When a robot's drive chain runs slack, its lower run sags towards a welded aluminium ear and would saw into it. This part must catch the chain first. It stands on the floor against the ear, an upright plate 23 mm high with an M4 thread in its face, 12 mm above the floor; a weld runs along the ear's foot.

The taut chain is 14 mm wide over its plates. Its underside passes 31.5 mm above the floor at a point 15 mm from the ear's face, and falls by 5.4° towards the ear. It moves at up to 0.4 m/s in either direction, oily and dusty, and rests on the part with only a few newtons. The yearly need is 400.

A taut chain should run free and a slack one should find something soft, so the top goes just below the chain's line. At 30 mm high the block stays a little over 1 mm under the taut chain and 7 mm above the ear.

Acetal slides well on an oily chain and wears in place of the chain's plates. For 400 simple blocks a year I mill them from bar; a mould would have little to save.

The top is a crown of 40 mm radius, so links run on and off without catching an edge, whichever way the chain moves. A width of 25 mm leaves about 5 mm on each side of the chain. Both lower ends are cut back by 5 mm, which clears the weld and lets either end face the ear. A 4.5 mm hole runs through the 30 mm length, 12 mm up, for one long M4 screw.

CAD program (OpenSCAD, mm):

```openscad
// Chain slipper. Stands on the floor with one end against the welded ear, y up;
// x counts from the block's middle, 15 from the ear's face. Its crown lies just
// under the taut chain and 7 over the ear, and carries the lower run when that
// is slack.

$fn = 96;
eps = 0.01;

SLIPPER = [30, 30, 25];  // length, height and width
SLIPPER_R = 40;          // its crown
SLIPPER_RELIEF = 5;      // the room for the weld
SLIPPER_SCREW = 12;      // the screw's height
CLEAR_4 = 4.5;

length = SLIPPER[0];
height = SLIPPER[1];
width = SLIPPER[2];
cut = SLIPPER_RELIEF;

module profile() {
    half_angle = asin(length / 2 / SLIPPER_R);
    steps = 32;
    crown = [for (i = [0 : steps])
        let (a = half_angle * (1 - 2 * i / steps))
        [SLIPPER_R * sin(a), height - SLIPPER_R + SLIPPER_R * cos(a)]];

    polygon(concat(
        [[-length / 2, cut], [-length / 2 + cut, 0],
         [length / 2 - cut, 0], [length / 2, cut]],
        crown
    ));
}

module slipper() {
    difference() {
        linear_extrude(height = width) profile();
        translate([0, SLIPPER_SCREW, width / 2])
            rotate([0, 90, 0])
                cylinder(d = CLEAR_4, h = length + 2 * eps, center = true);
    }
}

slipper();
```
